The link between a welding robot's shoulder and elbow, lifted by the shoulder drive. The datum is the shoulder axis, along y, where it crosses the robot's middle plane; the elbow axis is parallel, at z 550.

- Reducer outputs face −y at y −72: at the shoulder a 118 mm pilot and nine M10 × 35 on a 90 mm circle; at the elbow 94 mm and nine M8 × 35 on 66 mm. Each has an open, grease-filled 30 mm bore to seal and drain. An 8 mm dowel on the bolt circle, toward +x, clocks each.
- The reducers' cases turn against the arm and reach y −67, 136 mm across at the shoulder and 113 at the elbow; their flanges and bolt heads, 159 and 133 mm across, reach y −56 and −57.
- Round the joints, turret and elbow end at y −48. Laid back, the arm passes over the turret's housing, whose top lies 147 mm below the shoulder axis up to 160 mm behind it, and slopes down to 171 mm below at 250 mm.
- Buffers of 42 mm diameter, y −54 to −76, must be stopped just beyond the travel: the turret's at radius 122, 190° forward of upright, for −90° to 155°; the elbow's at radius 108, 76° forward, for −180° to 85°. Their pins bend at about 25 kN.
- A 26 mm cable sleeve enters the outer face low down and leaves it below the elbow; a 17 mm welding cable runs up outside. An earth lug is screwed down inside with an M4.
- Steel caps 1.9 mm thick, 163 and 129 mm across, close the hubs from outside, each with three M4 × 8.
- Peak torque 1,029 N m at the shoulder, 612 at the elbow.
- 1,500 a year.

Every kilogram here loads the shoulder drive, so I choose a hollow aluminium casting. Sand casting suits the volume, and the single core rests in the two windows that the cable sleeve needs anyway. The windows are 92 × 44 mm at the parting and, with draft, about 90 × 42 mm at the outer face.

The walls are 7 mm. At its narrowest hollow section, about 120 × 63 mm, the arm's section modulus is some 60,000 mm³, so 1,029 N m gives about 17 MPa. A crash into the elbow's stop is worse: 25 kN at 108 mm is 2,700 N m, or about 45 MPa, little over a quarter of the 165 MPa at which sand-cast A356-T6 yields. The windows lie near the middle of the face, where bending stress is low.

Under the reducer bolts the metal is 18 mm thick. Their heads bear on hard washers, 20 mm across at the shoulder and 16 mm at the elbow, which spread the load on the soft aluminium, and they are reached from outside through a dish in each hub. An O-ring groove seals each output, and a threaded boss in the middle takes an M10 × 1 drain plug.

Two pads at each joint meet the buffers, set square to their travel. The arm's back is bowed. Bosses carry the sleeve's holders and the welding cable's clips.

The part in CadQuery (millimetres):

```python
"""Upper arm."""

import cadquery as cq
import math

X, Y, Z = cq.Vector(1, 0, 0), cq.Vector(0, 1, 0), cq.Vector(0, 0, 1)
PITCH = {4: 0.7, 5: 0.8, 10: 1.5}
TAP_DRILL = {4: 3.3, 5: 4.2, 10: 8.5}
CLEARANCE = {8: 9, 10: 11}
COUNTERBORE = {5: 10}
WASHER = {8: 16, 10: 20}  # outside diameter, ISO 7089, 300 HV, captive under the heads that bear on cast aluminium
PRESS = 0.02  # of the diameter, between a ring or dowel and the seat that it is pressed or glued into
LEAD = 0.5  # lead-in chamfer of bores and shaft ends
DRAFT = 1.5  # of castings and mouldings
NOTCH = (3.2, 3)  # width and depth of the zero marks: a key drops into both of a pair when their axis is at zero


def face(at, normal, x_dir=X):
    """The place at a point whose z is the normal."""
    return cq.Location(cq.Plane(cq.Vector(*at), x_dir, normal))


def circle_of(pcd, count, start=0):
    return [(pcd / 2 * math.cos(a), pcd / 2 * math.sin(a)) for a in (math.radians(start + 360 * k / count) for k in range(count))]


def places(joint, spots):
    return [joint * cq.Location((u, v, 0)) for u, v in spots]


ELBOW_Z = 550  # J3 from J2
HUBS = [cq.Location((0, 0, 0)), cq.Location((0, 0, ELBOW_Z))]
TRAVEL = {"J2": (-90, 155), "J3": (-180, 85)}
# ring: bore of the O-ring at the output face; hub_bolts: circle, size, wall
RV2 = dict(flange=159, body=136, hub=118, ring=36, hub_bolts=(90, 10, 18))
RV3 = dict(flange=133, body=113, hub=94, ring=36, hub_bolts=(66, 8, 18))
RV_DOWEL = (8, 16)
HUB_CORD = 3
HUB_GROOVE = (4, 2.3)
BUFFER = (42, 22)
STOP_GAP = 0.6
STOP_PAD = (22, 50)
STOP_PAD_Y = (-96, -56)
STOP2_AT = (122, 190)
STOP3_AT = (108, 76)
CLIP_T = 2
LUG_T = 1.2
BARREL2_R = 91
GEAR = face((0, -72, 0), Y)
GREASE = (10, 1.0, 8)  # DIN 906 taper plug M10 x 1: thread, pitch, length
ARM_Y, ARM_PARTING, ARM_WALL = (-120, -57), -88, 7
ARM = [(z, back, front, *ARM_Y, 5, ARM_PARTING) for z, back, front in (
    (0, -82, 82), (50, -108, 66), (100, -126, 44), (170, -140, 14), (250, -143, 2), (320, -139, -2), (395, -124, 2), (465, -104, 16), (510, -86, 36), (550, -64, 58))]
ARM_HOLLOW = (104, 468)
HUB_Y, HUB_R, DISH_Y, HUB_SUNK = (-123, -51), (91, 74), -98, 16
ARM_WINDOWS, ARM_WINDOW = [(-70, 168, 8), (-54, 424, -12)], (92, 44)  # x, z, lean; length, width
ARM_RIM, ARM_TROUGH, ARM_RIM_Y = (84, 30), (75, 19), (-100, -120.6)  # a raised rim runs from the J2 hub round the lower window: radii at both; its root, and the floor inside it
ARM_SEATS = [[(RV2["flange"] + 5, 7), (RV2["body"] + 4, 18), (RV2["hub"], 21)],
             [(RV3["flange"] + 3, 8), (RV3["body"] + 4, 18), (RV3["hub"], 21)]]
DRAIN_BOSS, DRAIN_Y = 22, -66  # let old grease out
CLIP_BOSS = 18
CLIPS = [face((x, ARM_Y[0] - 2, z), -Y, cq.Vector(1, 0, lean)) for x, z, lean in ((-116, 215, 0.03), (-104, 385, -0.2))]
SLEEVE_Y, SLEEVE_TILT, SLEEVE_RISE = -106, 28, 25  # a holder in each window keeps the sleeve off its edges
SLEEVE_HOLDERS = [cq.Location((x, SLEEVE_Y, z), (0, 1, 0), -lean) * cq.Location((0, 0, 15 * side), (1, 0, 0), 90 - side * SLEEVE_TILT) * cq.Location((0, 0, -SLEEVE_RISE))
                  for (x, z, lean), side in zip(ARM_WINDOWS, (1, -1))]
ARM_EARTH = face((-66, -74, 140), -Y, Z)
ARM_BLANK = face((-70, ARM_Y[0] + 1, 310), -Y)  # a screw closes the thread for the user's own cable clips
HUB_CAP_T, HUB_CAP_RIM, HUB_CAP_LEDGE = 1.9, 9, 11
BARREL3_R = 73
FLIP = cq.Location((0, 0, 0), (1, 0, 0), 180)
AXIS = face((0, 0, 0), Y)


def section(z, x0, x1, y0, y1, n, mid, slope):
    """The outline across Z at z: x0 to x1 wide at height mid, y0 to y1 high. n: 2 an ellipse, 6 nearly square. Both halves lean in by slope."""
    x, half, edges = (x0 + x1) / 2, (x1 - x0) / 2, []
    for high in (y1 - mid, y0 - mid):
        lean = min(slope * abs(high), 0.6 * half)
        turns = [k * math.pi / 400 for k in range(401)]
        rise = [abs(math.sin(t)) ** (2 / n) if 0 < k < 400 else 0 for k, t in enumerate(turns)]
        fine = [cq.Vector(x + (half - lean * r) * math.copysign(abs(math.cos(t)) ** (2 / n), math.cos(t)), mid + high * r, z) for t, r in zip(turns, rise)]
        run = [0]
        for a, b in zip(fine, fine[1:]):
            run.append(run[-1] + (b - a).Length)
        points = [fine[0]]
        for k in range(1, 12):
            s = run[-1] * k / 12
            i = sum(r <= s for r in run) - 1
            points.append(fine[i] + (fine[i + 1] - fine[i]) * ((s - run[i]) / (run[i + 1] - run[i])))
        points.append(fine[-1])
        ways = [cq.Vector(-lean, way * high, 0).normalized() * (run[-1] / 12) for way in (1, -1)]
        edges.append(cq.Edge.makeSpline(points, tangents=ways, parameters=[float(k) for k in range(13)], scale=False))
    return cq.Wire.assembleEdges(edges)


def even(rows, count=14):
    """Rows at even steps, on curves that pass through the given ones and never overshoot them."""
    steps = [math.hypot(b[0] - a[0], max(abs(v - u) for u, v in zip(a[1:5], b[1:5]))) for a, b in zip(rows, rows[1:])]
    rates = [[(v - u) / h for u, v in zip(a, b)] for a, b, h in zip(rows, rows[1:], steps)]
    slopes = [rates[0], *([2 * p * q / (p + q) if p * q > 0 else 0 for p, q in zip(a, b)] for a, b in zip(rates, rates[1:])), rates[-1]]
    out = []
    for i in range(count):
        s, k = i * sum(steps) / (count - 1), 0
        while k < len(steps) - 1 and s > steps[k]:
            s, k = s - steps[k], k + 1
        t, h = s / steps[k], steps[k]
        out.append([(1 + 2 * t) * (1 - t) ** 2 * a + t * (1 - t) ** 2 * h * p + t * t * (3 - 2 * t) * b + t * t * (t - 1) * h * q for a, b, p, q in zip(rows[k], rows[k + 1], slopes[k], slopes[k + 1])])
    return out


def body(rows, wall=0):
    """A smooth solid through rows (z, x0, x1, y0, y1, n, mid), or with wall the room inside it."""
    if wall:
        near = [(rows[max(k - 1, 0)], rows[min(k + 1, len(rows) - 1)]) for k in range(len(rows))]
        rows = [(r[0], *(r[i] + wall * math.hypot(1, (b[i] - a[i]) / (b[0] - a[0])) * (1 if i % 2 else -1) for i in range(1, 5)), *r[5:]) for r, (a, b) in zip(rows, near)]
    return cq.Workplane(obj=cq.Solid.makeLoft([section(*r, math.tan(math.radians(DRAFT))) for r in even(rows)]))


def turn(outline, *at):
    """Revolves (radius, height) corners about the z of each place."""
    solid = cq.Workplane("XZ").polyline(outline).close().revolve(360, (0, 0, 0), (0, 1, 0)).val()
    return cq.Workplane().newObject([solid.moved(place) for place in at])


def rod(d, z0, z1, at, bore=0):
    return turn([(bore / 2, z0), (d / 2, z0), (d / 2, z1), (bore / 2, z1)], at)


def drafted(outline, end, parting):
    """Raises a sketch drawn in x and z from the parting to y = end, with draft."""
    return cq.Workplane("XZ", origin=(0, parting, 0)).placeSketch(outline).extrude(parting - end, taper=DRAFT)


def sink(steps, mouth):
    """A stepped bore with its lead-ins, sunk from a place whose z points out of the metal: (diameter, depth) from the mouth in."""
    outline, top = [(0, 0)], 0
    for d, depth in steps:
        outline += [(d / 2 + LEAD, -top), (d / 2, -top - LEAD), (d / 2, -depth)]
        top = depth
    return turn([*outline, (0, -top)], mouth)


def tap(at, size, grip=0, length=0, through=0):
    """Tapped holes, blind with the drill's point, or through a wall. They begin at the places, whose z is toward the heads."""
    r, core = size / 2, TAP_DRILL[size] / 2
    if through:
        return turn([(0, 0), (r, 0), (r, -through), (0, -through)], *at)
    thread = math.ceil(length - grip + 1.5 * PITCH[size] + 0.3)
    drilled = thread + 3 * PITCH[size]
    return turn([(0, 0), (r, 0), (r, -thread), (core, -thread), (core, -drilled), (0, -drilled - 0.6 * core)], *at)


def clear(at, size, wall, sunk):
    """Clearance holes, counterbored for washers from so far above the heads' seats."""
    r, wide = CLEARANCE[size] / 2, (WASHER[size] + 1) / 2
    return turn([(0, 0), (r, 0), (r, wall), (wide, wall), (wide, wall + sunk), (0, wall + sunk)], *at)


def dowel_hole(place, d, depth):
    return turn([(0, 0), (d / 2, 0), (d / 2, depth), (0, depth + 0.3 * d)], place)


def notch(at, r, outward, run=10):
    """A zero mark on the face round a point; it runs out from the radius r."""
    width, depth = NOTCH
    plane = cq.Plane(cq.Vector(*at) + outward * r, outward, Y)
    return cq.Workplane(plane).center((run + width) / 2, 0).slot2D(run + width, width).extrude(-depth)


def ring_groove(place, rv):
    """For the O-ring that keeps a reducer's grease from its hub bolts."""
    outside, (width, depth) = rv["ring"] + 2 * HUB_CORD, HUB_GROOVE
    return rod(outside, -depth, 0, place, bore=outside - 2 * width)


def stop_pads(axis, stop, sense, height):
    """The upper arm's two pads for a joint's buffer, square to its travel; sense is the way in which the buffer goes round the arm."""
    (r, angle), (width, length) = stop, STOP_PAD
    pads = []
    for limit, end in zip(TRAVEL[axis], (-1, 1)):
        around = cq.Location((0, height, 0), (0, 0, 1), -angle - sense * (limit + end * STOP_GAP))
        across = cq.Location((sense * end * (BUFFER[0] + length) / 2, r, 0))
        pad = cq.Sketch().rect(length, width).vertices().fillet(2).reset().moved(around * across)
        pads += [drafted(pad, y, ARM_PARTING) for y in STOP_PAD_Y]
    return pads


def teardrop(big, small):
    """Round the J2 hub and the upper end of the lower window, in x and z."""
    (x, z, lean), (length, width) = ARM_WINDOWS[0], ARM_WINDOW
    rise, lean = (length - width) / 2, math.radians(lean)
    tip = cq.Vector(x - rise * math.sin(lean), z + rise * math.cos(lean), 0)
    way, spread = math.atan2(tip.y, tip.x), math.acos((big - small) / tip.Length)
    ahead, left, right = (cq.Vector(math.cos(a), math.sin(a), 0) for a in (way, way + spread, way - spread))
    return (
        cq.Sketch()
        .arc(left * big, ahead * -big, right * big)
        .segment(right * big, tip + right * small)
        .arc(tip + right * small, tip + ahead * small, tip + left * small)
        .segment(tip + left * small, left * big)
        .assemble()
    )


def upper_arm_outside():
    arm = (
        body(ARM)
        .union(drafted(teardrop(*ARM_RIM), HUB_Y[0], ARM_RIM_Y[0]))
        .cut(drafted(teardrop(*ARM_TROUGH), ARM_RIM_Y[1], HUB_Y[0] - 1))
    )
    for r, place in zip(HUB_R, HUBS):
        hub = place * AXIS
        outer, inner = HUB_Y
        dish = r - HUB_CAP_RIM - HUB_CAP_LEDGE
        arm = arm.union(turn([(0, outer), (r - 6, outer), (r - 2.5, outer + 2.5), (r - 1, outer + 8), (r, ARM_PARTING), (r - 1, inner), (0, inner)], hub))
        arm = arm.cut(turn([(0, outer - 1), (dish, outer - 1), (dish - 3, DISH_Y - 5), (dish - 8, DISH_Y), (0, DISH_Y)], hub))
    for clip in CLIPS:
        arm = arm.union(turn([(0, -6), (CLIP_BOSS / 2 + 1, -6), (CLIP_BOSS / 2, 0), (0, 0)], clip))
    for pad in stop_pads("J2", STOP2_AT, -1, 0) + stop_pads("J3", STOP3_AT, 1, ELBOW_Z):
        arm = arm.union(pad)
    return arm


def upper_arm_room():
    """The hollow that carries the harness, with its two windows."""
    low, high = ARM_HOLLOW
    room = body(ARM, ARM_WALL).intersect(cq.Workplane("XY", origin=(-200, -200, low)).box(400, 200, high - low, centered=False))
    length, width = ARM_WINDOW
    for x, z, lean in ARM_WINDOWS:
        window = cq.Sketch().push([(x, z)]).slot(length - width, width, 90 + lean).reset()
        room = room.union(drafted(window, ARM_Y[0] - 25, ARM_PARTING))
    for holder in SLEEVE_HOLDERS:
        room = room.cut(rod(CLIP_BOSS, -36, 0, holder))
    return room.cut(rod(3 * 4, -14, 0, ARM_EARTH))


arm = upper_arm_outside().cut(upper_arm_room())

for steps, rv, hub in zip(ARM_SEATS, (RV2, RV3), HUBS):
    pcd, size, wall = rv["hub_bolts"]
    gear = hub * GEAR
    arm = (
        arm.cut(sink(steps, hub * face((0, HUB_Y[1], 0), Y)))
        .cut(clear(places(gear * FLIP, circle_of(pcd, 9, 20)), size, wall, HUB_SUNK))
        .cut(dowel_hole(gear * cq.Location((pcd / 2, 0, 0)) * FLIP, RV_DOWEL[0] - PRESS, RV_DOWEL[1] / 2))
        .cut(ring_groove(gear, rv))
    )

for hub in HUBS:
    arm = arm.union(rod(DRAIN_BOSS, DISH_Y, DRAIN_Y, hub * AXIS))
arm = arm.cut(tap([hub * face((0, DISH_Y, 0), -Y) for hub in HUBS], GREASE[0], through=DRAIN_Y - DISH_Y))

for r, hub in zip(HUB_R, HUBS):
    mouth = hub * face((0, HUB_Y[0], 0), -Y)
    cap = mouth * cq.Location((0, 0, -HUB_CAP_T))
    arm = arm.cut(sink([(2 * (r - HUB_CAP_RIM), HUB_CAP_T)], mouth))
    arm = arm.cut(tap(places(cap, circle_of(2 * (r - HUB_CAP_RIM) - HUB_CAP_LEDGE, 3, 90)), 4, HUB_CAP_T, 8))

arm = (
    arm.cut(rod(COUNTERBORE[5], 0, 2, ARM_BLANK))
    .cut(tap(CLIPS, 5, through=ARM_WALL + 6))
    .cut(tap(SLEEVE_HOLDERS, 5, 3, 12))
    .cut(tap([ARM_EARTH], 4, LUG_T, 6))
    .cut(tap([ARM_BLANK], 5, through=ARM_WALL))
    .cut(notch((0, HUB_Y[1], 0), BARREL2_R - 4.5, X))
    .cut(notch((0, HUB_Y[1], ELBOW_Z), BARREL3_R - 3, cq.Vector(math.cos(math.radians(30)), 0, -math.sin(math.radians(30)))))
)

result = arm
```
